A robot's head turns on a vertical shaft, and people lean on the head. Design the fixed housing for the shaft's bearings.

It mounts from below in a level plate, 10 mm thick, with a 40 mm bore. Call the plate's underside z = 0. Four M4 threads surround the bore on a 52 mm circle. The bearings are 20 × 32 × 7 mm. The shaft has a shoulder that rests on the upper bearing at z = 10, and a circlip under the lower one at z = −30. A gear turns from z = 18 upward, with screw heads 4 mm high beneath it. Beside the housing hangs a motor whose nearest side is 35.5 mm from the axis.

Worst load: 100 N sideways, 230 mm above the plate's underside. The head must not wobble noticeably. The robot works indoors, and we build ten a year.

Both bearing seats have to share one axis, so I turn them in a single sleeve. 6061-T6 suits the light load and the lathe.

The sleeve is 40 mm long, from the plate's top face down to z = −30, with a seat at each end. The bearing centres are then 33 mm apart. With 100 N acting 223.5 mm above the upper one, the lower bearing takes 100 × 223.5 / 33 = 677 N and the upper 777 N, which this size can carry. Two bearings inside the plate's own thickness would not even fit.

Between the seats the bore narrows to 28 mm, and its shoulders hold the outer rings. A 10 mm spigot centres the sleeve in the plate's bore and ends flush, clear of the gear. The flange below is 62 mm across and 6 mm thick: wide enough for the screws on 52 mm, and 4.5 mm short of the motor.

CAD program (FreeCAD, mm):

```python
"""Pan housing."""

import math
import FreeCAD as App
import Part
from FreeCAD import Vector

TIGHT = 0.01
PLATE = 10
NECK_BEARING = (20, 32, 7)
NECK_D = 40
HOUSING_CIRCLE = 52
HOUSING_LENGTH = 40
METRIC = {2: (0.4, 2.4, 3.8), 2.5: (0.45, 2.9, 4.5), 3: (0.5, 3.4, 5.5), 4: (0.7, 4.5, 7), 5: (0.8, 5.5, 8.5), 6: (1, 6.6, 10), 8: (1.25, 9, 13), 10: (1.5, 11, 16)}


def profile(*corners):
    """The half section of a turned piece from (diameter, z); a third number chamfers that corner."""
    points = []
    for k, (d, z, *edge) in enumerate(corners):
        here = Vector(d / 2, 0, z)
        beside = [Vector(c[0] / 2, 0, c[1]) for c in (corners[k - 1], corners[(k + 1) % len(corners)])]
        points += [here + (p - here).normalize() * edge[0] for p in beside] if edge else [here]
    return Part.Face(Part.makePolygon(points + [points[0]]))


def circle_of(d, count, start=0):
    return [(d / 2 * math.cos(a), d / 2 * math.sin(a)) for a in (math.radians(start + 360 * k / count) for k in range(count))]


def drill(shape, z, spots, d, depth):
    return shape.cut([Part.makeCylinder(d / 2, depth, Vector(x, y, z - depth)) for x, y in spots])


def clear(shape, z, spots, m, depth):
    return drill(shape, z, spots, METRIC[m][1], depth)


def pan_housing_section():
    seat_d, width = NECK_BEARING[1] - TIGHT, NECK_BEARING[2]
    low = PLATE - HOUSING_LENGTH
    return profile((NECK_D, low, 0.5), (NECK_D, -6), (62, -6, 0.5), (62, 0), (NECK_D - 0.04, 0), (NECK_D - 0.04, PLATE, 0.5), (seat_d, PLATE, 0.4),
                   (seat_d, PLATE - width), (seat_d - 4, PLATE - width), (seat_d - 4, low + width), (seat_d, low + width), (seat_d, low, 0.4))


housing = pan_housing_section().revolve(Vector(0, 0, 0), Vector(0, 0, 1), 360)
housing = clear(housing, 0, circle_of(HOUSING_CIRCLE, 4, 45), 4, 6)

result = housing
Part.show(result)
```
